We need the piece that holds an ATX power supply to the rear panel of a rack case. The supply stands on the case floor, which takes its weight. Measure x from the case's centre and z up from its underside, in mm.

The supply's face covers x −209.5 to −123.5 and z 3 to 153. Its 6-32 screws are at (−193.5, 147), (−129.5, 147), (−129.5, 9) and (−203.5, 33), and its sockets and vents need as much open face as possible. The rear panel has a window from x −209.5 to −124.5, z 6 to 152. From x −134 to its right edge the sill is notched down to z 4.5, for the head of the lowest 6-32 screw. Your piece lies on the panel's inner face, and M3 screws come through the panel from outside at (−202, 157), (−139, 157) and (−120, 71.5).

Stay right of x −215 and above z 3. A fan fills everything right of x −122 from z 78.5 up. Indoor use, 3,000 a year.

The plate only ties the supply to the panel, so 1.0 mm galvanised DX51D is enough, turret-punched and left flat.

It is a frame from x −214 to −123 and z 3.5 to 161.5, reaching past the window at the top, where two of the panel screws sit. The third screw lies to the right of the frame, so a 10 mm high tab runs out to it. The tab's top is at z 76.5, 2 mm under the fan.

The opening is 76.5 x 133 mm. Two supply screws fall just inside its edges, so metal is left there: a 14 mm chamfer across the lower right corner, and a strip out to x −199 beside the lower left screw, which leaves 2.5 mm next to its hole. The supply holes are 4 mm, clear of a 6-32 thread.

The three panel screws go into tapped collars raised 1 mm toward the inside. They give 2 mm of M3 thread without loose nuts.

The part in CadQuery (millimetres):

```python
"""Supply plate."""

import cadquery as cq

T = 1.0                     # sheet
COLLAR = 1.0                # height of a tapped collar: four M3 threads, as many as the hole's metal gives
PAD_H = 2
SUPPLY_X, SUPPLY_Z = -209.5, T + PAD_H
SUPPLY_HOLES = [(SUPPLY_X + x, SUPPLY_Z + z) for x, z in ((16, 144), (80, 144), (80, 6), (6, 30))]
SUPPLY_SCREWS = [(-202, 157), (-139, 157), (-120, 71.5)]
SUPPLY_CLEAR = 4
SUPPLY_PLATE, SUPPLY_TAB = (-214, -123, 3.5, 161.5), 5  # left, right, bottom, top, and the third screw's tab
SUPPLY_OPENING, SUPPLY_CORNER = (-204.5, -128, 8, 141), 14
SUPPLY_LUG = (-199, 46)     # right edge and top of the land round the lower left screw


def collars(body, points, d):
    """Extruded and tapped holes; the collar stands away from the screw's head."""
    return (
        body
        .pushPoints(points).circle((d + T) / 2).extrude(-(T + COLLAR))
        .pushPoints(points).circle(d / 2).cutBlind(-(T + COLLAR))
    )


(left, right, bottom, top), (x, z) = SUPPLY_PLATE, SUPPLY_SCREWS[2]
outline = [
    (left, bottom),
    (right, bottom),
    (right, z - SUPPLY_TAB),
    (x + SUPPLY_TAB, z - SUPPLY_TAB),
    (x + SUPPLY_TAB, z + SUPPLY_TAB),
    (right, z + SUPPLY_TAB),
    (right, top),
    (left, top),
]

x0, x1, z0, z1 = SUPPLY_OPENING
lug_x, lug_z = SUPPLY_LUG
opening = [
    (lug_x, z0),
    (x1 - SUPPLY_CORNER, z0),
    (x1, z0 + SUPPLY_CORNER),
    (x1, z1),
    (x0, z1),
    (x0, lug_z),
    (lug_x, lug_z),
]

plate = (
    cq.Workplane("XZ")
    .polyline(outline).close()
    .polyline(opening).close()
    .pushPoints(SUPPLY_HOLES).circle(SUPPLY_CLEAR / 2)
    .extrude(-T)
)

result = collars(plate, SUPPLY_SCREWS, 3)
```
